A 14.5 kg battery slides down beside a drone's deck between two guides; this is the one for its keyed end. Measure y outward from the battery's middle and z from the frame's tube axis. The keyed end has a vertical rib 10 wide and 8 proud, from z -62 to 70; the other end's rib is 16 wide and must not fit here. Both ribs narrow by 3 a side over their lowest 6 mm. The keyed end's top is at z 78.

The deck beam's side face lies 20.5 beyond the battery's end face, with 6.6 mm holes at y -92, z -12 and 24. At y -58 the way to it passes a slot 23 wide, up to z 38.

A latch turns on top, 0.5 above the battery, about an M5 shoulder screw at y -26, 10 from the beam. Its 4 mm stop pin stands 6 toward the battery and 11 outward of that screw, its 4 x 6 ball plunger 6 toward the battery and 6 inward. Landings reach 2 g, outdoors. We need 100 a year.

The groove comes first: 10.4 wide, so the key rib has 0.2 a side, and the 16 mm rib stops with only 3.4 mm of its narrowed foot in the mouth. It is 8 deep, closes at z -62 to carry the battery, and flares to 13.4 at the top to catch the rib.

The guide is milled from 6061, 20 thick, which leaves 0.5 to the battery's end. A tongue 60 high passes the slot and lies on the beam, with two M6 threads 36 apart. At 2 g each guide carries 142 N at 92 mm from them; that 13 N m puts about 360 N on each screw as a couple.

The top lies at z 78.5, so the latch runs just over the battery. It holds the latch's M5 thread, 12 deep, and pressed seats for stop pin and plunger. Between groove and tongue, a pocket 16 deep takes out weight and leaves a 4 mm floor.

The part in build123d (millimetres):

```python
"""Pack guide left."""

from functools import cache
from build123d import *

DOWEL_PRESS = 0.02
PACK_Y = 388
CAP_ENDS = (-222, 78)
CAP_RIB = (8, 16)
CAP_RIB_FOOT = -62
KEY_RIB_W = 10  # one cap's rib and its groove are narrower, so that a pack doesn't go in the wrong way round
GUIDE_T, GUIDE_Y, GUIDE_Z, GUIDE_PLAY = 20, (334, 408), (-74, CAP_ENDS[1] + 0.5), 0.2
GUIDE_TONGUE, GUIDE_SCREW_Y, GUIDE_SCREW_Z = (282, -24, 36), 296, (-12, 24)
LATCH = (18, 9.3)
LATCH_Y = -26
LATCH_TAIL = (8, 15)
LATCH_PIN_D = 4
LATCH_PIN_DEPTH = 16
DETENT = (4, 6)
DETENT_AT = 6
LATCH_THREAD = 12
GUIDE_FLOOR = 4
THREAD = {3: (0.5, 3.4, 5.5, 2.5, 5.5, 4.5), 4: (0.7, 4.5, 7, 3, 7, 5), 5: (0.8, 5.5, 8.5, 4, 8, 6.2),
          6: (1, 6.6, 10, 5, 10, 7), 8: (1.25, 9, 13, 6, 13, 9.5), 10: (1.5, 11, 16, 8, 16, 11.4)}
X = Vector(1, 0, 0)
Z = Vector(0, 0, 1)
DOWN = (Align.CENTER, Align.CENTER, Align.MAX)
CORNERS = ((1, 1), (-1, 1), (-1, -1), (1, -1))


def facing(point, way):
    return Location(Plane(Vector(point), z_dir=way))


def hole(points, out, d, depth, lead=0):
    """Holes from the face that looks along out, with a lead-in."""
    with Locations(*[facing(p, out) for p in points]):
        Cylinder(d / 2, depth, align=DOWN, mode=Mode.SUBTRACT)
        if lead:
            Cone(d / 2 - lead, d / 2 + lead, 2 * lead, align=DOWN, mode=Mode.SUBTRACT)


def tapped(points, out, m, depth):
    """Blind threads, drilled three pitches deeper."""
    pitch = THREAD[m][0]
    hole(points, out, m, depth)
    hole(points, out, round(m - pitch + 0.01, 1), depth + 3 * pitch)


def outline(*corners):
    """A face through (x, y) corners, or (x, y, radius) where they are rounded."""
    face = Face(Wire.make_polygon([c[:2] for c in corners]))
    for x, y, radius in (c for c in corners if len(c) > 2):
        face = face.fillet_2d(radius, [face.vertices().sort_by_distance((x, y, 0))[0]])
    return face if face.normal_at().Z > 0 else -face


def mirrored(*half):
    """Corners on the right, and the same on the left."""
    return [*half, *((-c[0], *c[1:]) for c in reversed(half))]


def rounded(plane, width, height, radius):
    return plane * outline(*[(a * width / 2, b * height / 2, radius) for a, b in CORNERS])


LATCH_PIN_AT = (GUIDE_T / 2 - (LATCH_TAIL[0] + LATCH_PIN_D) / 2, LATCH_Y + (LATCH[0] + LATCH_PIN_D) / 2, GUIDE_Z[1])
DETENT_SEAT = (GUIDE_T / 2 - DETENT_AT, LATCH_Y - DETENT_AT, GUIDE_Z[1])
LATCH_HOLES = [(LATCH_PIN_AT, LATCH_PIN_D, LATCH_PIN_DEPTH), (DETENT_SEAT, *DETENT)]


def pack_guide(rib):
    """Its groove, on the face at x = 0, takes the pack's rib; its tongue is bolted to the deck beam. y = 0 is the pack's middle."""
    near, far = (y - PACK_Y for y in GUIDE_Y)
    root, low, high = GUIDE_TONGUE[0] - PACK_Y, *GUIDE_TONGUE[1:]
    w, r = rib / 2 + GUIDE_PLAY, 5.5
    with BuildPart() as guide:
        extrude(Plane.YZ * outline((root, low, 5), (near, low, r), (near + 20, GUIDE_Z[0], 8), (far, GUIDE_Z[0], 8), (far, GUIDE_Z[1]), (near, GUIDE_Z[1], 4), (near, high, r), (root, high, 5)), GUIDE_T)
        groove = outline(*mirrored((w, CAP_RIB_FOOT, 3.2), (w, GUIDE_Z[1] - 4), (w + 1.5, GUIDE_Z[1]), (w + 1.5, GUIDE_Z[1] + 1)))
        extrude(Plane.YZ * groove, CAP_RIB[0], mode=Mode.SUBTRACT)
        extrude(rounded(Plane.YZ.shift_origin((0, -32, 12)), 26, 76, 8), GUIDE_T - GUIDE_FLOOR, mode=Mode.SUBTRACT)  # lightening
        hole([(0, GUIDE_SCREW_Y - PACK_Y, z) for z in GUIDE_SCREW_Z], -X, 6, GUIDE_T)
        tapped([(GUIDE_T / 2, LATCH_Y, GUIDE_Z[1])], Z, 5, LATCH_THREAD)
        for at, d, depth in LATCH_HOLES:
            hole([at], Z, d - DOWEL_PRESS, depth)
            with Locations(Vector(at) - Z * depth):  # the drill's point
                Cone(0, d / 2 - 0.1, 0.3 * d, align=DOWN, mode=Mode.SUBTRACT)
    return guide.part


@cache
def make_pack_guide_left():
    with BuildPart() as guide:
        add(pack_guide(KEY_RIB_W))
        mirror(about=Plane.YZ, mode=Mode.REPLACE)
    return guide.part


result = make_pack_guide_left()
```
